Our gas purifier needs its markings on the body: flow arrows, gases, pressure limit, capacities and warnings. The artwork needs a field of at least 160 by 60 mm, the long side along the body.

The surface is a satin aluminium cylinder, 60.3 mm in diameter. Measured from the inlet seam, it is straight for 270 mm; past either end come a dressed weld and then a dome. All the text should be readable from one side, so cover less than half the circumference. The purifier hangs in a lab, sometimes beside an oven, is rated for up to 100 °C, and is handled when fitted. Nothing may pierce the body, which is under pressure. 3,000 a year.

Since the body can't be pierced, the markings go on self-adhesive film. Polyester film bears 100 °C; the adhesive has to be chosen for it too. It is cut on a steel-rule die, which makes any flat outline in one stroke, and then rolled to the body's curve.

The label is 180 by 68 mm, which leaves a margin around the 160 by 60 mm artwork. It fits within the 270 mm straight length, so it bends in one direction only and need not stretch over a dome or cross a weld. Around the 60.3 mm cylinder, 68 mm covers about 129°, well under half.

The film is 0.15 mm thick and follows the curve easily. The corners have a 2 mm radius, because sharp ones catch and peel when the purifier is handled.

The model, in FreeCAD:

```python
"""Label, curved as on the body. The origin is on the body's axis at the label's mid-length, 104 mm from the inlet seam; +X points to the inlet."""

from math import degrees

import FreeCAD as App
import Part
from FreeCAD import Vector

BODY_D = 60.3  # fits wall clips for 2 to 2.5 in
LABEL_L, LABEL_W, LABEL_T, LABEL_R = 180, 68, 0.15, 2

wrap = degrees(LABEL_W / ((BODY_D + LABEL_T) / 2))
r_in = BODY_D / 2
r_out = r_in + LABEL_T

profile = Part.Face(Part.makePolygon([
    Vector(-LABEL_L / 2, 0, r_in),
    Vector(LABEL_L / 2, 0, r_in),
    Vector(LABEL_L / 2, 0, r_out),
    Vector(-LABEL_L / 2, 0, r_out),
    Vector(-LABEL_L / 2, 0, r_in),
]))
profile.rotate(Vector(0, 0, 0), Vector(1, 0, 0), -wrap / 2)
label = profile.revolve(Vector(0, 0, 0), Vector(1, 0, 0), wrap)

corners = sorted(label.Edges, key=lambda e: e.Length)[:4]
label = label.makeFillet(LABEL_R, corners)

result = label
Part.show(result)
```
